At the end of a robot's wrist, a housing must clamp the tool joint's reducer to the wrist body and cover it. Distances run forward from the pitch axis: the wrist's face is at 44 mm, with six M3 threads, 9.5 mm deep, on Ø54; a Ø59.7 adapter fills 44 to 50, the reducer's Ø60 flange 50 to 56, with matching holes in both; the reducer's Ø42 body runs on to a turning output face at 80. A seal cover with a Ø47 pilot, 1.5 long, and three M3 screws at 28 mm radius closes the front at 79. Bending from the arm's drive reaches 19 N m, the surroundings are dusty, and 1,000 a year are wanted.

All the mating faces are round and on one axis, so the housing is turned from 6061-T6, then drilled and painted.

A Ø60.04 bore centres it on the reducer's flange, and its step at 56 mm presses on that flange. The rear rim ends at 44.5, half a millimetre short of the wrist, so the screws' force goes through reducer and adapter and not through the rim. The body has 0.5 mm of room all round in a Ø43 bore.

The six M3 screws sit in wells 13 mm deep. With their heads at 66 mm, 30 mm screws pass 22 mm of parts and leave 8 mm in the wrist's threads. The front is Ø66, which keeps 3 mm of metal outside the wells; behind, Ø63 is enough round the flange. The cover's three threads lie between the wells.

The part in build123d (millimetres):

```python
"""Wrist nose."""

import math
from typing import NamedTuple
from build123d import *

PITCH = {2.5: 0.45, 3: 0.5, 4: 0.7, 5: 0.8, 6: 1.0, 8: 1.25, 10: 1.5}
CLEAR = {2.5: 2.9, 3: 3.4, 4: 4.5, 5: 5.5, 6: 6.6, 8: 9, 10: 11}
CENTRE = ((0, 0),)


def polar(r, *angles):
    return tuple((r * math.cos(math.radians(a)), r * math.sin(math.radians(a))) for a in angles)


def bolt_circle(pcd, count):
    return polar(pcd / 2, *((k + 0.5) * 360 / count for k in range(count)))


class Cup(NamedTuple):
    """A strain-wave unit with a crossed-roller bearing; reach runs from the flange's seat to the output face."""
    size: int
    ratio: int
    flange: float
    thick: float
    body: float
    reach: float
    screw: int
    holes: tuple
    hub: float
    hub_screw: int
    hub_holes: tuple
    hub_depth: float
    dowel: tuple
    dowel_holes: tuple
    mouth: float
    cord_bore: float
    cap: float
    grams: int


SMALL_DOWEL = (3, 8)
DOWEL_FLOAT = 0.3  # room each way for a dowel in a radial slot; this housing has none
CUP = {
    "J2": Cup(20, 120, 93, 10, 72, 28, 5, bolt_circle(82, 8), 44, 6, bolt_circle(32, 8), 10, (4, 10), polar(18.5, 0, 180), 54, 58, 6, 980),
    "J3": Cup(17, 80, 79, 8, 63, 29, 4, bolt_circle(71, 8), 38, 5, bolt_circle(27, 6), 11, (4, 10), polar(15, 0, 180), 46, 50, 5, 680),
    "J5": Cup(14, 80, 64, 5, 50, 16, 3, bolt_circle(57, 6), 30, 3, bolt_circle(23, 6), 7, SMALL_DOWEL, polar(11.5, 0, 180), 38, 42, 5, 350),
    "J6": Cup(11, 50, 60, 6, 42, 24, 3, bolt_circle(54, 6), 36, 3, polar(14.5, 75, 105, 255, 285), 7, (), (), 32, 42, 6, 180),
}
SLIP = 0.04
WRIST_FACE = 44
NOSE_R, NOSE_END, NOSE_SCREW_SEAT = 33, 79, 66
SEAL_COVER_SCREWS = polar(28, 0, 120, 240)
NOSE_PILOT = (47, 1.5)
J6_SEAT = WRIST_FACE + CUP["J6"].cap + CUP["J6"].thick
CUT = Mode.SUBTRACT


def outline(corners):
    """A polygon of (u, v) or (u, v, radius) corners."""
    points = [c[:2] for c in corners]
    turn = sum(a[0] * b[1] - a[1] * b[0] for a, b in zip(points, points[1:] + points[:1]))
    with BuildSketch() as s:
        Polygon(*(points if turn > 0 else points[::-1]), align=None)
        for u, v, radius in (c for c in corners if len(c) > 2):
            fillet(s.vertices().sort_by_distance((u, v, 0))[0], radius)
    return s.sketch


def prism(sketch, start, end, plane=Plane.XY, mode=Mode.ADD, taper=0):
    """Extrudes a sketch between two heights over a plane."""
    way = plane.z_dir * math.copysign(1, end - start)
    face = (plane.offset(start) * sketch).faces()
    extrude([f if f.normal_at().dot(way) > 0 else -f for f in face], abs(end - start), dir=way, taper=taper, mode=mode)


def turned(profile, plane=Plane.XY, mode=Mode.ADD):
    """Revolves (radius, height) corners about a plane's normal."""
    revolve(plane * (Plane.XZ * outline(profile)), Axis(plane.origin, plane.z_dir), mode=mode)


def rod(d, start, end, plane=Plane.XY, at=CENTRE, mode=Mode.ADD, end_d=None):
    """Round bosses or holes between two heights over a plane; end_d tapers them."""
    with Locations(*(plane.location * Pos(u, v, (start + end) / 2) for u, v in at)):
        if end_d is None:
            Cylinder(d / 2, abs(end - start), mode=mode)
        else:
            Cone(*((d / 2, end_d / 2) if end > start else (end_d / 2, d / 2)), abs(end - start), mode=mode)


class Bore(NamedTuple):
    """A machined round seat below a plane; cored is the hole that is there before, lead its entry chamfer. Seats with either a lead or fit are bored to H7."""
    name: str
    plane: Plane
    d: float
    depth: float
    cored: float = 0
    lead: float = 0
    fit: bool = False


class Holes(NamedTuple):
    """A pattern of holes below a plane: drill, tap (depth is the thread's), ream, slot (drilled, then milled out for a dowel), or sink (a counterbore)."""
    name: str
    plane: Plane
    at: tuple
    d: float
    depth: float
    kind: str = "drill"

    def drilled(self):
        """The drill's diameter, its depth at full diameter, and the length of its 140 degree point."""
        under, beyond = (PITCH[self.d], 2 * PITCH[self.d]) if self.kind == "tap" else (0.2, 1) if self.kind in ("ream", "slot") else (0, 0)
        d = round(self.d - under, 2)
        return d, self.depth + beyond, 0 if self.kind == "sink" else d / 2 * math.tan(math.radians(20))


class Pocket(NamedTuple):
    name: str
    plane: Plane
    sketch: Sketch
    depth: float


def dowel_slots(d, at):
    """Slots that point at the origin, a slip fit on their dowels across."""
    with BuildSketch() as s:
        for u, v in at:
            with Locations((u, v)):
                SlotCenterToCenter(2 * DOWEL_FLOAT, d + SLIP, rotation=math.degrees(math.atan2(v, u)))
    return s.sketch


def machine(features):
    """Cuts seats, pockets and holes into the part being built."""
    for f in features:
        if isinstance(f, Pocket):
            prism(f.sketch, -f.depth, 0, f.plane, CUT)
        elif isinstance(f, Bore):
            mouth = [(f.d / 2, -f.lead), (f.d / 2 + f.lead, 0)] if f.lead else [(f.d / 2, 0)]
            turned([(0, -f.depth), (f.d / 2, -f.depth), *mouth, (0, 0)], f.plane, CUT)
        else:
            if f.kind == "slot":
                prism(dowel_slots(f.d, f.at), -f.depth, 0, f.plane, CUT)
            else:
                rod(f.d, -f.depth, 0, f.plane, f.at, CUT)
            d, depth, tip = f.drilled()
            if depth > f.depth:
                rod(d, -depth, -f.depth, f.plane, f.at, CUT)
            if tip:
                rod(d, -depth, -depth - tip, f.plane, f.at, CUT, end_d=0)


class Round(NamedTuple):
    """A turned piece: outside and bore as (radius, z) with z rising, and what is drilled or milled after."""
    outside: list
    bore: list
    cuts: list = []


def steps(*lands, edge=0.4, inside=False):
    """A profile from (diameter, from, to) lands; ends and outer corners are broken by edge."""
    sign, points = -1 if inside else 1, []
    for k, (d, start, end) in enumerate(lands):
        r = d / 2
        before, after = (not 0 <= i < len(lands) or sign * (d - lands[i][0]) > 3 * edge for i in (k - 1, k + 1))
        points += [(r - sign * edge, start), (r, start + edge)] if before else [(r, start)]
        points += [(r, end - edge), (r - sign * edge, end)] if after else [(r, end)]
    return points


def wrist_nose():
    """z is the distance from the wrist centre."""
    unit, start, pilot, face = CUP["J6"], WRIST_FACE + 0.5, NOSE_END - NOSE_PILOT[1] - 0.5, Plane.XY.offset(NOSE_END)
    outside = [(NOSE_R - 2, start), (NOSE_R - 1.5, start + 0.5), (NOSE_R - 1.5, 52), (NOSE_R, 55), (NOSE_R, NOSE_END - 0.5), (NOSE_R - 0.5, NOSE_END)]
    return Round(outside, steps((unit.flange + SLIP, start, J6_SEAT), (unit.body + 1, J6_SEAT, pilot), (NOSE_PILOT[0], pilot, NOSE_END), edge=0.3, inside=True),
                 [Holes("screw wells", face, unit.holes, 6, NOSE_END - NOSE_SCREW_SEAT, "sink"),
                  Holes("screws", Plane.XY.offset(NOSE_SCREW_SEAT), unit.holes, CLEAR[3], NOSE_SCREW_SEAT - J6_SEAT + 1),
                  Holes("seal cover screws", face, SEAL_COVER_SCREWS, 3, 8, "tap")])


piece = wrist_nose()

bore = piece.bore or [(0, piece.outside[0][1]), (0, piece.outside[-1][1])]
with BuildPart() as p:
    turned([*piece.outside, *bore[::-1]])
    machine(piece.cuts)

result = p.part
```
